- One sheet of a six-pole servo motor's stator, in a pack 95 mm long. The pack's edges are also the motor's outer wall.
- Datum: the motor's axis. The end shields are 155 mm across four flats, each 80 mm wide. V recesses between the flats run in to (53, 53). Leave 0.3 mm all round for paint.
- The rotor is 90.8 mm in diameter and turns at up to 3,640 rpm.
- The winding needs 36 slots, each for 60 wires of 0.8 mm in a 0.3 mm lining. The coils are drawn in from the bore.
- M8 tie screws pass at (69, -35) and each quarter turn. An 11 mm sleeve round one of them enters the pack.
- Flux: 2.97 mWb a pole at 182 Hz.
- 189 to a motor, 1,134,000 a year.

Over a million sheets a year means a progressive die. M400-50A at 0.5 mm keeps the iron loss moderate at 182 Hz.

A 92 mm bore leaves 0.6 mm round the rotor. The teeth have parallel flanks 4.2 mm apart, so the flux density stays even along them. The slots widen from 4.0 to 6.9 mm over a depth of 16.5 mm. Their mouths are 2 mm wide, so the 0.8 mm wires can be drawn through.

The iron behind the slots is thinnest at the tie holes, with 8.3 mm inside each hole and 2.6 mm outside it. Half a pole's flux passes there: 1.49 mWb / (10.9 x 95 mm²) = 1.4 T.

All four tie holes are 11.1 mm, so the sleeve fits at any of them. Eight half-sheared pegs, 3 mm across and 0.3 mm high, lock each sheet to the next in the die. They sit on a 70 mm radius, outside the slots. A 0.7 mm groove in the top edge shows a sheet that lies the wrong way round.

CAD program (CadQuery, mm):

```python
"""Stator lamination."""

from math import cos, radians, sin, tan
import cadquery as cq

HALF = 77.5
FLAT_HALF = 40
RECESS_SLOPE = 28
CORNER_R = 8
ROOT_R = 4
QUARTERS = (0, 90, 180, 270)
SHEET = 0.5
STACK_COAT = 0.3  # primer and paint over the edges of the sheets
MARK_X, MARK_W, MARK_DEPTH = 9, 2, 0.7  # groove along the top, which shows a sheet laid the wrong way round
TIE = (69, -35)
SLEEVE_D = 11
BORE_R = 46
SLOTS = 36
SLOT_TOP_R, SLOT_BOTTOM_R, SLOT_CORNER_R = 47, 63.5, 1.5
SLOT_OPENING = 2
TOOTH_W = 4.2
LOCK_D, LOCK_H, LOCK_OVER = 3, 0.3, 0.02  # half-sheared pegs, by which the die locks each sheet into the next
STATOR_LOCK_R, STATOR_LOCKS = 70, 8


def polar(r, angle):
    return r * cos(radians(angle)), r * sin(radians(angle))


def turned(point, angle):
    x, y = point
    return x * cos(radians(angle)) - y * sin(radians(angle)), x * sin(radians(angle)) + y * cos(radians(angle))


TIES = [turned(TIE, a) for a in QUARTERS]
STATOR_PEGS = [polar(STATOR_LOCK_R, k * 360 / STATOR_LOCKS) for k in range(STATOR_LOCKS)]


def body_corners(inset=0):
    slope = radians(RECESS_SLOPE)
    half = HALF - inset
    flat_half = FLAT_HALF + inset * tan(slope) - inset / cos(slope)
    root = flat_half + (half - flat_half) * tan(slope) / (1 + tan(slope))
    return [turned(p, a) for a in QUARTERS for p in ((half, -flat_half), (half, flat_half), (root, root))]


def slot_half_width(r):
    half = radians(180 / SLOTS)
    return r * tan(half) - TOOTH_W / 2 / cos(half)


def slot_corners(top=SLOT_TOP_R, bottom=SLOT_BOTTOM_R):
    """A slot on +X, between teeth with parallel flanks."""
    return [
        (top, -slot_half_width(top)),
        (bottom, -slot_half_width(bottom)),
        (bottom, slot_half_width(bottom)),
        (top, slot_half_width(top)),
    ]


def stack_body(inset):
    """The body with the groove along its top."""
    top = HALF - inset
    body = (
        cq.Workplane("XY")
        .polyline(body_corners(inset))
        .close()
        .extrude(SHEET)
        .edges("|Z")
        .filter(lambda e: abs(abs(e.Center().x) - abs(e.Center().y)) < 1)
        .fillet(ROOT_R + inset)
        .edges("|Z")
        .filter(lambda e: max(abs(e.Center().x), abs(e.Center().y)) > top - 0.1)
        .fillet(CORNER_R - inset)
    )
    groove = (
        cq.Workplane("XY")
        .polyline([(MARK_X - MARK_W / 2, top), (MARK_X, top - MARK_DEPTH), (MARK_X + MARK_W / 2, top)])
        .close()
        .extrude(SHEET)
    )
    return body.cut(groove)


def slot_punch():
    """A slot with its mouth, which runs on into the bore."""
    mouth = 2 * BORE_R - SLOT_TOP_R
    return (
        cq.Workplane("XY")
        .polyline(
            [
                (mouth, -SLOT_OPENING / 2),
                (SLOT_TOP_R, -SLOT_OPENING / 2),
                *slot_corners(),
                (SLOT_TOP_R, SLOT_OPENING / 2),
                (mouth, SLOT_OPENING / 2),
            ]
        )
        .close()
        .extrude(SHEET)
        .edges("|Z")
        .edges(">X")
        .fillet(SLOT_CORNER_R)
    )


STACK_HOLE = SLEEVE_D + 0.1

punch = slot_punch().val()
slots = cq.Workplane("XY").newObject(
    [punch.rotate(cq.Vector(0, 0, 0), cq.Vector(0, 0, 1), k * 360 / SLOTS) for k in range(SLOTS)]
)

sheet = (
    stack_body(STACK_COAT)
    .cut(cq.Workplane("XY").circle(BORE_R).extrude(SHEET))
    .cut(slots)
    .cut(cq.Workplane("XY").pushPoints(TIES).circle(STACK_HOLE / 2).extrude(SHEET))
    .cut(cq.Workplane("XY").pushPoints(STATOR_PEGS).circle(LOCK_D / 2).extrude(LOCK_H))
    .union(
        cq.Workplane("XY")
        .workplane(offset=SHEET)
        .pushPoints(STATOR_PEGS)
        .circle((LOCK_D + LOCK_OVER) / 2)
        .extrude(LOCK_H)
    )
)

result = sheet
```
